During assembly a crane lowers an oven's finished chamber, already insulated, into its base. Two eyes on top take the slings and stay there for good.

Datum: the top face of the stiffening channel that carries the eye, at its middle.

- Channel: stainless 304, 3 mm thick, 100 mm wide, with outer bends of 6 mm radius. It runs across the chamber. The second eye's channel lies 420 mm away along the chamber's depth.
- Insulation covers the channel to a height of 50 mm; the sling must go on above it.
- The oven's roof lies 90 mm above the datum.
- Load: the chamber weighs about 250 kg. One eye may briefly take it all, 2.5 kN. The slings lean toward each other.
- In use the channel may reach 250 °C.
- 300 a year.

Each eye is a flat plate that stands along the chamber's depth. Both eyes and the crane hook then lie in one plane, so the leaning slings pull within the plate and do not bend it sideways.

The foot is 88 mm long, as much as the channel has flat between its bends. Its ends sit close to the channel's flanges, so the pull goes into them and not into the middle of a 3 mm web.

The 20 mm hole has its centre at 60, which puts its lower edge level with the top of the insulation. The plate is 82 high and leaves 8 mm under the roof.

It is 6 mm thick. At the hole (53 − 20) × 6 = 198 mm² remain, so 2.5 kN gives 13 MPa. The sides taper toward a rounded top.

I choose 304 because it is welded to a hot channel of the same steel. The plate is laser cut and passivated after welding.

CAD program (OpenSCAD, mm):

```openscad
// Lifting eye.

$fn = 96;

// two lifting eyes stand out of the insulation
SLING_W = 88;
SLING_H = 82;
SLING_T = 6;
SLING_D = 20;
SLING_Z = 60;

foot = SLING_W / 2;
head = SLING_D;  // half width of the top and radius of its corners

lean = atan((foot - head) / SLING_H);  // of the sides, from upright
corner_x = head - head * tan(45 - lean / 2);

module outline() {
    hull() {
        polygon([[-foot, 0], [foot, 0], [0, SLING_Z]]);
        for (x = [-corner_x, corner_x])
            translate([x, SLING_H - head])
                circle(r = head);
    }
}

rotate([90, 0, 0])
    linear_extrude(height = SLING_T, center = true)
        difference() {
            outline();
            translate([0, SLING_Z])
                circle(d = SLING_D);
        }
```
